The shaft joins motor, gear and angle sensor in a robot's joint drive. Distances run back from the wave generator's front face.

- Wave generator: bore 9 mm, 0 to 12.2, driven by a 3 × 3 × 10 mm key and held by an M3 screw with a washer.
- Two 6801 bearings (12 × 21 × 5 mm, inner ring 14.9 mm across): 13.7 to 18.7 and 35.7 to 40.7.
- Motor's magnet ring, bonded on: bore 40 mm, 19.7 to 33.7.
- Counter gear, pressed on: bore 10 mm, 41.2 to 44.2.
- Sensor magnet, 6 × 2.5 mm, its face at 44.2; its field must not be disturbed.
- Up to 2.3 N m and 3,500 rpm, with fast reversals through a 100:1 gear.
- 36 a year, working at -20 to 40 °C.

Behind a 100:1 gear the rotor's inertia counts 10,000-fold at the joint, so the shaft should be light. I turn it from 7075-T6, which also leaves the sensor magnet's field alone.

Strength allows it. Under the 1.8 mm keyseat a 7.2 mm circle remains, with the M3 thread inside: 2.3 N m gives about 32 MPa of shear.

- The step from 9 to 12 mm stops the wave generator.
- Shoulders of 14.5 mm stop both bearings and stay within their inner rings.
- The journals are 12.01 mm, a light press.
- The 40 mm hub ends in a 43 mm rim that locates the magnet ring. Six 8 mm holes lighten it.
- The rear end is knurled to 10.08 mm to grip the gear, and has a pocket for the magnet.

It is turned from both ends, then the keyseat is milled and the hub drilled in a jig.

The part in build123d (millimetres):

```python
"""Rotor shaft, about z. The wave generator's front face is z = -48.3 (SPLINE_Z), and back is toward -z."""

from math import cos, radians, sin
from build123d import *

PITCH = {2: 0.4, 3: 0.5, 4: 0.7, 5: 0.8, 6: 1.0, 8: 1.25, 10: 1.5}
CORE = {2: 1.6, 3: 2.5, 4: 3.3, 5: 4.2, 6: 5.0, 8: 6.8, 10: 8.5}
SLIP, CLOSE = 0.03, 0.02  # play of the magnet ring, and twice that of the wave generator; off the shaft
BOND = 0.05  # play of a bonded seat, a bush or a dowel's mating hole
K5 = 0.01
EDGE = 0.5  # lead-in on turned corners
SHAFT_THREAD = 8
SPLINE_Z = -48.3
WAVE_BORE = 9
WAVE_BACK = -60.5
WAVE_KEY = 3
WAVE_KEY_L = 10
KEYSEAT = 1.8
STACK_L = 10
STACK_Z = -70
ROTOR_BORE = 40
ROTOR_OVER = 2
HUB_HOLE_D = 8
HUB_HOLE_PCD = 28
ROTOR_BEARING, FRONT_BEARING_Z, REAR_BEARING_Z = (12, 21, 5, 14.9), -62, -84  # 6801: bore, outside, width, inner ring
SHAFT_END, MAGNET_D, MAGNET_T = -92.5, 6, 2.5  # the magnet's face is flush with the shaft's end, clear of the rear bearing: 49 mT at the angle sensor, which takes 35 to 70
PINION_W = 3
PINION_BORE = 10
PINION_GRIP = 0.08


def polar(r, angle, x=0, y=0):
    return x + r * cos(radians(angle)), y + r * sin(radians(angle))


def ring_of(pcd, count, start=0):
    return [polar(pcd / 2, start + 360 * k / count) for k in range(count)]


def broken(points, edge=EDGE):
    """A turned profile (r, z) with a lead-in on each square outside corner."""
    sides = list(zip(points[-1:] + points[:-1], points, points[1:] + points[:1]))
    sense = sum(a[0] * b[1] - a[1] * b[0] for a, b, _ in sides)
    out = []
    for a, b, c in sides:
        u, v = Vector(b) - Vector(a), Vector(c) - Vector(b)
        if b[0] and abs(u.dot(v)) < 1e-6 and u.cross(v).Z * sense > 0:
            size = min(edge, round(0.3 * min(u.length, v.length), 1))
            out += [tuple(Vector(b) - u.normalized() * size)[:2], tuple(Vector(b) + v.normalized() * size)[:2]] if size else [b]
        else:
            out.append(b)
    return out


def section(points):
    """Half the section of a round piece, from its points (r, z)."""
    with BuildSketch(Plane.XZ) as half:
        with BuildLine():
            Polyline(*points, close=True)
        make_face()
    return half.sketch


def band(bore, outside, low, high):
    return [(bore / 2, low), (outside / 2, low), (outside / 2, high), (bore / 2, high)]


def facing(point, way):
    """A place on a face that looks along way."""
    return Plane(point, z_dir=way).location


def top(z, points):
    return [Pos(x, y, z) for x, y in points]


def under(z, points):
    return [facing((x, y, z), (0, 0, -1)) for x, y in points]


def sink(places, profile):
    with BuildPart(mode=Mode.PRIVATE) as cutter:
        revolve(section(profile), Axis.Z)
    with Locations(*places):
        add(cutter.part, mode=Mode.SUBTRACT)


def drilled(places, d, depth, above=0):
    sink(places, band(0, d, -depth, above))


def tapped(places, m, depth, blind=True):
    """A thread at its major diameter; a blind one has its core hole two pitches deeper, and the drill's point."""
    floor = -depth - 2 * PITCH[m]
    tip = [(CORE[m] / 2, -depth), (CORE[m] / 2, floor), (0, floor - 0.3 * CORE[m])] if blind else [(0, -depth)]
    sink(places, [(0, 0), (m / 2, 0), (m / 2, -depth), *tip])


JOURNAL_R = (ROTOR_BEARING[0] + K5) / 2
SHOULDER_R = 7.25
FRONT_BEARING_BACK = FRONT_BEARING_Z - ROTOR_BEARING[2]
SHAFT_NOSE, ROTOR_Z = SPLINE_Z - 0.3, (STACK_Z + ROTOR_OVER, STACK_Z - STACK_L - ROTOR_OVER)
KEY_Z, KNURL_R = (SHAFT_NOSE + WAVE_BACK) / 2, (PINION_BORE + PINION_GRIP) / 2
ROTOR_SHAFT = broken([
    (0, SHAFT_NOSE), ((WAVE_BORE - CLOSE / 2) / 2, SHAFT_NOSE), ((WAVE_BORE - CLOSE / 2) / 2, WAVE_BACK), (JOURNAL_R, WAVE_BACK), (JOURNAL_R, FRONT_BEARING_BACK),
    (SHOULDER_R, FRONT_BEARING_BACK), (SHOULDER_R, ROTOR_Z[0]), ((ROTOR_BORE - SLIP) / 2, ROTOR_Z[0]), ((ROTOR_BORE - SLIP) / 2, ROTOR_Z[1]),
    (ROTOR_BORE / 2 + 1.5, ROTOR_Z[1]), (ROTOR_BORE / 2 + 1.5, ROTOR_Z[1] - 1.5), (SHOULDER_R, ROTOR_Z[1] - 1.5), (SHOULDER_R, REAR_BEARING_Z),
    (JOURNAL_R, REAR_BEARING_Z), (JOURNAL_R, SHAFT_END + PINION_W), (KNURL_R, SHAFT_END + PINION_W), (KNURL_R, SHAFT_END), (0, SHAFT_END)], 0.3)

with BuildPart() as shaft:
    revolve(section(ROTOR_SHAFT), Axis.Z)
    tapped(top(SHAFT_NOSE, [(0, 0)]), 3, SHAFT_THREAD)
    drilled(under(SHAFT_END, [(0, 0)]), MAGNET_D + BOND, MAGNET_T)
    drilled(top(ROTOR_Z[0], ring_of(HUB_HOLE_PCD, 6)), HUB_HOLE_D, STACK_L + 2 * ROTOR_OVER + 2)
    with BuildSketch(Plane.YZ.offset(WAVE_BORE / 2 - KEYSEAT)):  # DIN 6885 A 3 x 3 x 10
        with Locations((0, KEY_Z)):
            SlotOverall(WAVE_KEY_L, WAVE_KEY, rotation=90)
    extrude(amount=KEYSEAT, mode=Mode.SUBTRACT)

result = shaft.part
```
